In an electrophoresis tank, the lower electrode's terminal sits at the bath's rear right corner. This part closes that corner and keeps the terminal dry. In mm: X is rightward from the rear wall's end, Y forward from the tank's rear face, Z up from the bath's floor.

- Rear wall: ends at X 0, Y 0–10, Z 0–54. Right wall: X 32.
- Terminal: M4 stud 10 long, pointing forward on X 15, Z 28. It clamps a 0.3 platinum wire between two washers, 9 across and 0.8 thick, against a face at Y 39.
- The wire arrives from the bath on the left.
- A cover slides over the top at Z 54. Its socket holder, 19 wide with 5 corner radii, hangs down to Z 19 on X 15 and enters from the rear as far as Y 36.6.
- The glass column stands beyond Y 62.6.
- TBE buffer 12 deep, at up to 3 kV.
- Make 200 a year.

Buffer stands against two sides of this corner, and the terminal must never get wet. One solid block avoids cemented joints between bath and terminal. I mill it from cast acrylic, which insulates at 3 kV and cements to the walls.

The block is 32 x 55 x 54 mm. A bay 20 mm wide and 35.5 mm deep, open to the rear, clears the socket holder by 0.5 mm at each side and below. Its floor is 18.5 mm above the bath's, so 6.5 mm above the buffer. The 5.5 mm corner radii suit a 10 mm cutter at that depth. A 5 mm partition stands between bay and bath.

The land ahead of the bay is 16 mm thick. The stud's hole is drilled 12.5 mm into it and stays blind, with 3.5 mm left before the buffer. Washers and wire take 1.9 mm of the stud, so 8.1 mm is in thread, two diameters. The wire crosses the partition in a slit 3 mm deep at the top, far above the buffer.

CAD program (CadQuery, mm):

```python
"""Terminal block. It forms the bath's rear right corner, so that its bay lies outside the bath.

Here x runs rightward from the block's middle, at the brief's X 16, and y runs rearward from its front face, at the brief's Y 55.
z is the brief's Z.
"""

import cadquery as cq

REAR_H = 54
TROUGH_D = 55
LAND_W, PARTITION, BAY_W, BAY_R, BAY_END, BAY_DEPTH, PIN_DROP = 32, 5, 20, 5.5, 16, 35.5, 26
STUD_D = 4
STUD_DRILL, DRILLED, TAPPED = 3.3, 12.5, 10
WASHER_T = 0.8
BAY_INSET = LAND_W - PARTITION - BAY_W / 2
WIRE_D = 0.3
SLIT_W = 1.5
SLIT_DEPTH = 3
WIRE_Y = WASHER_T + WIRE_D / 2


def slab(width, height, thickness):
    """A plain rectangular panel, its lower edge on the x axis."""
    return cq.Workplane("XY").box(width, height, thickness, centered=(True, False, False))


def terminal_bay():
    """What a terminal takes out of its block, from the top at z = 0: the bay, open to the rear, a tapped hole, a slit for the wire."""
    length = TROUGH_D - BAY_END + 2 * BAY_R
    bay = (
        cq.Workplane("XY")
        .center(0, length / 2)
        .rect(BAY_W, length)
        .extrude(-BAY_DEPTH)
        .edges("|Z")
        .fillet(BAY_R)
    )
    pin = cq.Workplane("XZ", origin=(0, 0, -PIN_DROP))
    tapped = pin.circle(STUD_D / 2).extrude(TAPPED)
    drilled = pin.circle(STUD_DRILL / 2).extrude(DRILLED)
    slit_length = BAY_W / 2 + PARTITION
    slit = (
        cq.Workplane("XY")
        .box(slit_length, SLIT_W, SLIT_DEPTH, centered=(False, True, False))
        .translate((-slit_length, WIRE_Y, -SLIT_DEPTH))
    )
    return bay.union(tapped).union(drilled).union(slit)


BLOCK_BAY_X = LAND_W / 2 - BAY_INSET

block = slab(LAND_W, TROUGH_D, REAR_H).cut(
    terminal_bay().translate((BLOCK_BAY_X, BAY_END, REAR_H))
)

result = block
```
